Between the end of each stator tooth and its coil we need an insulating seat that also guides the wire during winding. Radii are from the motor's axis, heights from the end face of the steel stack.

- Tooth: 7 mm wide from radius 24.6 to 34.5, with a 3 × 1.2 mm hole at 32.5, long side radial.
- Slot liners: 0.25 mm paper along both flanks, standing 2.5 mm out of the stack. The seat must back them over that height.
- Coil: 0.71 mm wire, tightly wound, building up to 5 mm thick at the outer end.
- Circuit board: rests at height 10 on the rear ones, covering radii 24 to 36.
- Neighbouring teeth stand 30 degrees either side. The resin's bore is at radius 23.2.

The winding reaches 140 C and is potted in epoxy afterwards. Each motor takes 24, so plan for 240,000 a year.

Winding tension, 140 C and hot resin call for a stiff, heat-proof plastic, so I mould it in PPS with 40 per cent glass. Everything draws at right angles to the stack's face, and the tool needs no slide.

A saddle carries the tooth's 7 mm section on for 4 mm. Its first 2.5 mm backs the paper liners. Above them its edges are rounded to 1.5 mm, so the wire bends beyond the paper's end and not over it.

Two cheeks, 1.2 mm thick, hold the coil between radii 24.6 and 34.5. They are 10 mm high: the coil tops out at 4 + 5 = 9 mm, and the board rests on them. The inner cheek is 11 mm wide, where the teeth stand 12.5 mm apart.

The saddle is cored 2.5 mm deep from below, out to radius 30.7, which leaves a 1.5 mm roof. Beyond that it stays solid to carry the peg: a lump 4 mm high and 7 mm wide, which sets the cooling time and may sink or hold voids. The gate therefore goes on the outer cheek, beside it. A 2.8 × 1.0 mm peg, 2 mm long, locates it in the stack until the wire holds it.

The model, in CadQuery:

```python
"""Tooth insulator."""

import math
import cadquery as cq

EDGE = 0.3
ROOT_R = 0.8
YOKE_AT = 34.5
TOOTH_W = 7
SHOE_AT = 24.6
PEG_AT, PEG_L, PEG_W, PEG_H = 32.5, 3, 1.2, 2
LINER_OVERHANG = 2.5
SADDLE_R, CHEEK_T, CHEEK_H = 1.5, 1.2, 10
SADDLE_H, CHEEKS = LINER_OVERHANG + SADDLE_R, [(SHOE_AT - CHEEK_T / 2, 11), (YOKE_AT + CHEEK_T / 2, 13)]  # x, width


def make_tooth_insulator():
    """It carries the tooth's section on, so that the slot liners overlap it and the wire bends beyond their ends."""
    top_w = TOOTH_W - 2 * SADDLE_H / math.tan(math.radians(89))
    insulator = (
        cq.Workplane("YZ", origin=(SHOE_AT - CHEEK_T / 2, 0, 0))
        .polyline([(-TOOTH_W / 2, 0), (TOOTH_W / 2, 0), (top_w / 2, SADDLE_H), (-top_w / 2, SADDLE_H)])
        .close()
        .extrude(YOKE_AT - SHOE_AT + CHEEK_T)
        .edges("|X and >Z")
        .fillet(SADDLE_R)
    )
    for x, width in CHEEKS:
        cheek = cq.Workplane("XY", origin=(x, 0, 0)).rect(CHEEK_T, width).extrude(CHEEK_H, taper=0.6)
        insulator = insulator.union(cheek)

    # cored out from below
    core_l = PEG_AT - PEG_L / 2 - SHOE_AT - 2 * EDGE
    core_sketch = cq.Sketch().rect(core_l, TOOTH_W - 2 * SADDLE_R).vertices().fillet(ROOT_R)
    core = (
        cq.Workplane("XY", origin=(SHOE_AT + EDGE + core_l / 2, 0, 0))
        .placeSketch(core_sketch)
        .extrude(LINER_OVERHANG, taper=2)
    )
    insulator = insulator.cut(core)

    peg = cq.Workplane("YX", origin=(PEG_AT, 0, 0)).rect(PEG_W - 0.2, PEG_L - 0.2).extrude(PEG_H, taper=3)
    return insulator.union(peg)


result = make_tooth_insulator()
```
